Design the floor of a heated, dark chamber in a benchtop plate reader; 400 a year. Measured from the chamber's centreline and front edge, four posts carry it at x ±135, y 85 and 370 mm. Side walls stand against its edges at x ±148 and bring down most of a 10 kg load; front and rear walls close it at y 0 and 424. Two 125 mm stage rails lie on it at y 60 and 340, from x -121 to 4. Objectives rise through it into a domed cover centred at x 46, y 209, 111 mm across inside its foot and held by six M3 screws on a 131 mm circle. An M12x1 light detector looks up at x 46, y 132. Two motor screw heads stand 1.7 mm out of the left wall at y 82 and 108, level with the floor. Black foam 8 mm thick is glued under it, up to the side walls except beside the posts, where it is cut away to 10 mm in front of and behind their centres. It runs at up to 65 °C.

The side walls bring their load down 16 mm outside the posts, so the middle of the floor carries little more than the stage. What sets the thickness is the edge: the walls are screwed into it with M3, and 6.35 mm plate leaves 1.7 mm of metal on each side of the thread. Aluminium 6061 also spreads the heat.

I laser-cut the 296 x 424 mm outline, then drill and tap. The turret opening is 122 mm across, which clears the cover's inside and leaves 3 mm between its edge and the cover's M3 threads. A notch 3 mm deep and 38 mm long in the left edge clears the motor's screw heads. The foam underneath closes only its rear half against light: beside the front left post, a gap of 3 x 19 mm stays open into the dark chamber. A strip of black foam 4 mm thick must be glued into the whole notch before the wall goes on, which then squeezes it round the heads. Rails, cover and detector are held in holes drilled square to the face, so only the wall screws need the plate on edge. Black anodising keeps stray light down.

The model, in CadQuery:

```python
"""Deck. The chamber's floor as laser-cut, without its drilled and tapped holes.

The origin is on the centreline, 200 mm behind the front edge, at the underside.
"""

import cadquery as cq

PLATE = 6.35
X_SCREW_Y = -105
CHAMBER_X = 148
CHAMBER_FRONT = -200
CHAMBER_REAR = 224
SHROUD_Y = 9
TURRET_HOLE_R = 61
OPTICS_X = 46

screw_notch = (
    cq.Workplane("XY")
    .center(-CHAMBER_X - 1, X_SCREW_Y)
    .rect(8, 38)
    .extrude(PLATE)
    .edges("|Z")
    .fillet(2)
)
turret_hole = (
    cq.Workplane("XY")
    .center(OPTICS_X, SHROUD_Y)
    .circle(TURRET_HOLE_R)
    .extrude(PLATE)
)

result = (
    cq.Workplane("XY")
    .center(0, (CHAMBER_FRONT + CHAMBER_REAR) / 2)
    .rect(2 * CHAMBER_X, CHAMBER_REAR - CHAMBER_FRONT)
    .extrude(PLATE)
    .cut(screw_notch)
    .cut(turret_hole)
)
```
